- Seals the joint where dirty air passes from a robot vacuum's suction duct up into its removable dust bin.
- Below: the duct's upright mouth, 60 × 10.7 mm inside with 2 mm corners. Its rim is 1.8 mm wide.
- Above: the bin's flat underside, 2.7 mm over the rim when the bin is home. Its inlet lies inside the duct's outline.
- The height of the gap may vary by 0.5 mm either way.
- Suction is up to 2,000 Pa.
- The bin drops in from above, several times a week. The seal must push it up with less than 5 N and stay on the duct.
- Dry dust and hair pass through.
- 100,000 a year.

The bin is light, and only the robot's lid holds it down, so the seal has to be very soft and still bridge a gap of 2.2 to 3.2 mm. Foam 4 mm thick is squeezed by 1.3 mm in the nominal gap and by 0.8 mm in the widest, so it always touches.

Soft polyurethane foam presses with about 6 kPa at a quarter of its thickness. Over the rim's 260 mm² that is 1.6 N, somewhat more at the nominal squeeze and well under 5 N. A rubber ring would need a groove and far more force.

The opening repeats the duct's, so no foam stands in the stream to catch hair. The border is 4 mm wide, more than the rim: a narrower frame would stretch and twist as it is stuck on. The outer 2.2 mm overhangs and seals nothing.

It is a flat frame, so a steel-rule die cuts it from sheet. Glue holds it to the duct, away from the owner's hands.

CAD program (build123d, mm):

```python
"""Chimney gasket."""

from build123d import *

DRAFT = 1
CHIMNEY = (-30, 30, -26.5, -15.8)


def poly(*corners):
    """A sketch through (x, y) or (x, y, corner radius)."""
    face = Face(Wire.make_polygon([c[:2] for c in corners]))
    for x, y, *radius in corners:
        if radius and radius[0]:
            face = face.fillet_2d(radius[0], [face.vertices().sort_by_distance((x, y, 0))[0]])
    return face if face.normal_at().Z > 0 else -face


def rect(x0, x1, y0, y1, r=0):
    return poly((x0, y0, r), (x1, y0, r), (x1, y1, r), (x0, y1, r))


def grown(sketch, by):
    face = Face(sketch.face().outer_wire().offset_2d(by, kind=Kind.INTERSECTION)) if by else sketch.face()
    return face if face.normal_at().Z > 0 else -face


def prisms(sketches, start, end, angle=DRAFT, plane=Plane.XY):
    """Sketches extruded from start to end, narrowing by the draft angle (widening, if it is negative)."""
    solids, way = [], 1 if end > start else -1
    for sketch in sketches if isinstance(sketches, list) else [sketches]:
        for face in sketch.faces():
            solid = Solid.extrude(Pos(0, 0, start) * face, (0, 0, end - start))
            if angle:
                walls = [f for f in solid.faces() if abs(f.normal_at().Z) < 0.5]
                solid = solid.draft(walls, Plane(origin=(0, 0, start), z_dir=(0, 0, way)), angle)
            solids.append(plane.location * solid)
    return solids


def pad(sketches, start, end, angle=DRAFT, plane=Plane.XY):
    add(prisms(sketches, start, end, angle, plane))


with BuildPart() as gasket:
    pad(grown(rect(*CHIMNEY, 2), 4) - rect(*CHIMNEY, 2), 0, 4, 0)

result = gasket.part
```
